The plate carries the two scrubbing brushes of a ride-on floor scrubber and everything around them, 50 kg in all. Positions are (x left, y rearward) in mm from the middle of the rear axle; z is above the floor.

- Top face at z 113.
- Two gearmotors on top, at (110, −333) and (−310, −467): 50 mm boss, four M8 threads on an 84 mm circle, the first at 45° and 70° from x, 45 N m peak.
- Link brackets, 10 mm thick, at x ±173, y −544.
- Lift lugs, 8 mm thick and 37 mm apart, about (−60, −433). A spring behind them dips below the top face, within 36 mm of width, to y −335.
- 12 mm water nozzles at (32, −303) and (−330, −383).
- Front brush strip: upright front face through (−1, −624), its left end skewed 14° rearward; M5 threads at z 48, at −320, −155, 10 and 175 along it from there.
- Side guards: M8 at (280, −420), (280, −215), (−480, −640), (−480, −350).
- Guide fork on top, with 5 mm pin holes at (−151, −600) and (−99, −600).
- Wet floor, knocks; 500 a year.

Everything here stands on one level face or hangs from one upright front, so a single sheet with one bend does the job. I laser-cut it from 5 mm S235 and powder coat it against the wet.

The front edge is folded down from z 113 to 32, along the 14° line. This lip carries the brush strip and stiffens the edge that takes knocks.

When the deck is lifted, about half its weight hangs to the right of the lugs. That gives 245 N × 232 mm = 57 N m. The weakest section, beside the opening for the spring, keeps about 370 mm of plate, or 1,540 mm³: 37 MPa.

The brackets and lugs stand on pegs in laser-cut slots, so they find their places before welding. Two holes for spring pins do the same for the guide fork. The rear outline is cut back around the motors, and its corners are rounded.

CAD program (CadQuery, mm):

```python
"""Deck plate."""

import math
import cadquery as cq

CROSS_Y = (-740, -290, 0, 280)
PLATE_T = 8
TAB_T = 10
PEG_PLAY = 0.15
DOWEL = (5, 20)
LINK_L = 200
LINK_RISE = 40
LINK_REACH = math.sqrt(LINK_L ** 2 - LINK_RISE ** 2)
DECK_LINK_X = 178
TRUNNION = (36, 32, 20)
DECK_Z, DECK_T, DECK_FRONT, DECK_SKEW, SKIRT_Z = 113, 5, -629, 14, 32
DECK_LIP = (-340, 195)  # the folded front edge, along itself
DISC_X = (110, -310)
DISC_SETBACK = (261, 232)
BRUSH_MOTOR_TURN, BRUSH_PCD = (-90, 25), 84
DECK_ACTUATOR_X, DECK_ACTUATOR_Y = -60, -433
GUIDE_X = -125


def sin(angle):
    return math.sin(math.radians(angle))


def cos(angle):
    return math.cos(math.radians(angle))


def tan(angle):
    return math.tan(math.radians(angle))


SIDES = (1, -1)


def circle_of(diameter, count, start=45):
    return [(diameter / 2 * cos(start + 360 * k / count), diameter / 2 * sin(start + 360 * k / count)) for k in range(count)]


def deck_point(along, back=0):
    """(x, y) along the deck's skewed front edge, and back from it."""
    return along * cos(DECK_SKEW) - back * sin(DECK_SKEW), DECK_FRONT + along * sin(DECK_SKEW) + back * cos(DECK_SKEW)


def deck_y(x, back=0):
    return DECK_FRONT + x * tan(DECK_SKEW) + back / cos(DECK_SKEW)


DECK_ALONG = (cos(DECK_SKEW), sin(DECK_SKEW), 0)
DECK_BACK = (-sin(DECK_SKEW), cos(DECK_SKEW), 0)
DECK_FORWARD = (sin(DECK_SKEW), -cos(DECK_SKEW), 0)
DISCS = [(x, deck_y(x, back)) for x, back in zip(DISC_X, DISC_SETBACK)]
BRUSH_HOLES = [(x + u, y + v) for (x, y), turn in zip(DISCS, BRUSH_MOTOR_TURN) for u, v in circle_of(BRUSH_PCD, 4, 45 + turn)]
NOZZLES = [(x + u, y + v) for (x, y), (u, v) in zip(DISCS, ((-78, 30), (-20, 84)))]
GUIDE_DOWELS = [(GUIDE_X + side * 26, deck_y(GUIDE_X, 58)) for side in SIDES]
SIDE_GUARD_SCREWS = [(280, -420), (280, -215), (-480, -640), (-480, -350)]
FRONT_SKIRT_SCREWS = [(along, 0) for along in (-320, -155, 10, 175)]
BRACKET_PEGS = [(side * (DECK_LINK_X - TAB_T / 2), CROSS_Y[0] + LINK_REACH) for side in SIDES]
LUG_PEGS = [(DECK_ACTUATOR_X + side * (TRUNNION[0] + 1 + PLATE_T) / 2, DECK_ACTUATOR_Y) for side in SIDES]

bend = 2 * DECK_T
lip = (
    cq.Workplane(cq.Plane((*deck_point(DECK_LIP[0]), 0), DECK_BACK, DECK_ALONG))
    .moveTo(bend + 20, DECK_Z)
    .lineTo(bend, DECK_Z)
    .tangentArcPoint((0, DECK_Z - bend), relative=False)
    .lineTo(0, SKIRT_Z)
    .lineTo(DECK_T, SKIRT_Z)
    .lineTo(DECK_T, DECK_Z - bend)
    .tangentArcPoint((bend, DECK_Z - DECK_T), relative=False)
    .lineTo(bend + 20, DECK_Z - DECK_T)
    .close()
    .extrude(DECK_LIP[1] - DECK_LIP[0])
)

plan = [(296, deck_y(296, 16), 60), (296, -180, 20), (215, -122, 40), (10, -122, 40), (-200, -245, 60), (-420, -245, 40), (-496, -310, 20), (-496, deck_y(-496, 16), 70)]
deck = (
    cq.Workplane("XY", origin=(0, 0, DECK_Z))
    .polyline([(x, y) for x, y, radius in plan])
    .close()
    .extrude(-DECK_T)
)
for x, y, radius in plan:
    deck = deck.edges(cq.selectors.NearestToPointSelector((x, y, DECK_Z - DECK_T / 2))).fillet(radius)

# the lower spring dips in here
spring_slot = (
    cq.Workplane("XY", origin=(DECK_ACTUATOR_X, DECK_ACTUATOR_Y + 52, 0))
    .rect(36, 92)
    .extrude(DECK_Z)
    .edges("|Z")
    .fillet(12)
)
skirt_screws = (
    cq.Workplane(cq.Plane((*deck_point(0), SKIRT_Z + 16), DECK_ALONG, DECK_FORWARD))
    .pushPoints(FRONT_SKIRT_SCREWS)
    .circle(5.5 / 2)
    .extrude(-DECK_T)
)

deck = (
    deck.union(lip)
    .pushPoints(DISCS).hole(50.4)
    .pushPoints(BRUSH_HOLES).hole(9)
    .pushPoints(NOZZLES).hole(12)
    .pushPoints(SIDE_GUARD_SCREWS).hole(9)
    .cut(spring_slot)
    .cut(skirt_screws)
    .pushPoints(GUIDE_DOWELS).hole(DOWEL[0])
    .pushPoints(BRACKET_PEGS).rect(TAB_T + 2 * PEG_PLAY, TAB_T + 2 * PEG_PLAY).cutThruAll()
    .pushPoints(LUG_PEGS).rect(PLATE_T + 2 * PEG_PLAY, PLATE_T + 2 * PEG_PLAY).cutThruAll()
)

result = deck
```
